- In each pole of a 12 kV breaker, this piece takes the current from a flexible copper link out to the busbar at the rear.
- x runs forward from the pole's axis; z counts from the terminal's own horizontal axis.
- The link's end is 10 mm thick, begins at x -65 and lies against the terminal from below at z -15. Two M8 x 30 screws with 2 mm washers hold it at x -56, 9.5 mm either side of the middle.
- The busbar, 10 mm thick with a 17 mm hole, is bolted to a face at x -111 by one M16 x 35 with 6.5 mm of washers.
- Epoxy is cast round it from x -109 on. Above z -10, a hollow of 40.5 mm radius about the pole's axis must stay free for the moving link.
- 630 A continuously, 25 kA for 4 s.
- Quantity: 6,000 a year.

Two bolted joints at right angles have to fit into a short bar. I turn it from 45 mm copper, 64 mm long, then mill and tap the underside and silver it for low contact resistance.

The front end stops at x -47, so 6.5 mm of resin remain before the hollow. Below, a flat 20 mm long at 15 mm under the axis takes the link. They touch on about 450 mm², or 1.4 A/mm² at 630 A. The M8 threads are 20 mm deep, and the screws use 18 mm of them.

From the rear face an M16 thread runs in 35 mm. Its core hole stays about 10 mm clear of the M8 holes, so the two joints don't break into each other.

A groove 2 mm deep, 12 mm in from the rear face, locks the bar lengthwise in the resin. Round the thread it leaves 1,119 mm². At 25 kA that is 22 A/mm², and the copper warms by about 13 K in 4 s.

The part in CadQuery (millimetres):

```python
"""Lower terminal."""

import math
import cadquery as cq

THREAD_PITCH = {3: 0.5, 4: 0.7, 5: 0.8, 6: 1, 8: 1.25, 10: 1.5, 12: 1.75, 16: 2, 20: 1.5, 42: 1.5}
RUN_OUT, DRILL_ANGLE = 3, 140  # a blind hole is drilled so many pitches deeper than its thread
BODY_L = 120
TERMINAL_D, TERMINAL_X, TERMINAL_M, TERMINAL_DEPTH = 45, -111, 16, 35  # bar joint: one M16, for a bar 10 thick
TERMINAL_FLAT = 15
TERMINAL_GROOVE = (41, -99, 6)
LOWER_END = -47
FOIL_X = (-65, -16)
FOIL_SCREWS, FOIL_M, FOIL_THREAD = [(-56, -9.5), (-56, 9.5)], 8, 20


def tap_drill(size):
    return math.ceil(round(10 * (size - THREAD_PITCH[size]), 1)) / 10


def tapped(size, depth):
    """A blind thread, and the core hole that runs on beyond it, from the origin up along z."""
    core = tap_drill(size) / 2
    core_depth = depth + RUN_OUT * THREAD_PITCH[size]
    tip = core_depth + core / math.tan(math.radians(DRILL_ANGLE / 2))
    return (
        cq.Workplane("XZ")
        .polyline([(0, 0), (size / 2, 0), (size / 2, depth), (core, depth), (core, core_depth), (0, tip)])
        .close()
        .revolve(360, (0, 0, 0), (0, 1, 0))
    )


def groove(root, x, width):
    """The ring to cut for a groove round the x axis, from x on."""
    return cq.Workplane("YZ", origin=(x, 0, 0)).circle(TERMINAL_D).circle(root / 2).extrude(width)


def terminal_bar(end, flat_from):
    """A terminal before it is drilled: along x, with a groove that keys it in the epoxy, and its flat."""
    flat = cq.Workplane("XY").box(BODY_L, BODY_L, TERMINAL_D, centered=(False, True, False))
    return (
        cq.Workplane("YZ", origin=(TERMINAL_X, 0, 0))
        .circle(TERMINAL_D / 2)
        .extrude(end - TERMINAL_X)
        .faces(">X").edges().fillet(3)
        .faces("<X").edges().chamfer(1)
        .cut(groove(*TERMINAL_GROOVE))
        .cut(flat.translate((flat_from, 0, -TERMINAL_FLAT - TERMINAL_D)))
    )


LOWER_BAR = (LOWER_END, FOIL_X[0] - 2)

terminal = terminal_bar(*LOWER_BAR).cut(
    tapped(TERMINAL_M, TERMINAL_DEPTH).rotate((0, 0, 0), (0, 1, 0), 90).translate((TERMINAL_X, 0, 0))
)
for x, y in FOIL_SCREWS:
    terminal = terminal.cut(tapped(FOIL_M, FOIL_THREAD).translate((x, y, -TERMINAL_FLAT)))

result = terminal
```
